Each foot of a steel pull handle on an instrument's painted front panel needs a ring beneath it, to spread its pressure on the paint and hide the cut end of the bar.

- The handle is 8 mm round bar, chromed, square to the panel, with an M4 thread 8 mm deep in its end.
- The panel is 4 mm thick, with a 4.5 mm hole at each foot.
- An M4 x 12 screw comes from behind, through panel and ring into the bar. At least 6 mm of its thread must engage.
- A 300 N pull on the handle puts 150 N on each foot's screw.
- Ring and handle should look like one piece, and gloves must not catch on the ring.
- Indoor use, wiped with isopropanol.
- Four per instrument, 2,400 a year.

Brass C360, turned from bar and chromed to match the handle, suits a small round part needed 2,400 times a year. Every surface can be cut from the tip end before the ring is parted off at its base, so one chucking is enough.

The base is 13 mm across. Round a 4.5 mm hole it presses on 117 mm² of paint, where the bare bar end would have 34 mm². Above a rim 1.5 mm high the outside narrows to 10 mm at the tip, 5 mm above the panel, so a glove meets a slope and not a square step of 5 mm. The wall at the tip is still 0.95 mm.

The bar drops 3.5 mm into an 8.1 mm bore, which centres it and hides its end. The floor below is 1.5 mm thick. That leaves 12 − 4 − 1.5 = 6.5 mm of screw in the handle. The pull itself runs through the screw, not the ring.

The model, in FreeCAD:

```python
"""Ferrule."""

import FreeCAD as App
import Part
from FreeCAD import Vector

FERRULE_D, FERRULE_TIP, FERRULE_BORE, FERRULE_H, FERRULE_FLOOR = 13, 10, 8.1, 5, 1.5
CLEAR = {3: 3.4, 4: 4.5, 5: 5.5}


def boss(d, height, z=0):
    return Part.makeCylinder(d / 2, height, Vector(0, 0, z))


part = boss(FERRULE_D, FERRULE_FLOOR)
part = part.fuse(
    Part.makeCone(
        FERRULE_D / 2, FERRULE_TIP / 2, FERRULE_H - FERRULE_FLOOR, Vector(0, 0, FERRULE_FLOOR)
    )
)
part = part.cut(boss(FERRULE_BORE, FERRULE_H, FERRULE_FLOOR))
part = part.cut(boss(CLEAR[4], FERRULE_H + 2, -1))

result = part.removeSplitter()
Part.show(result)
```
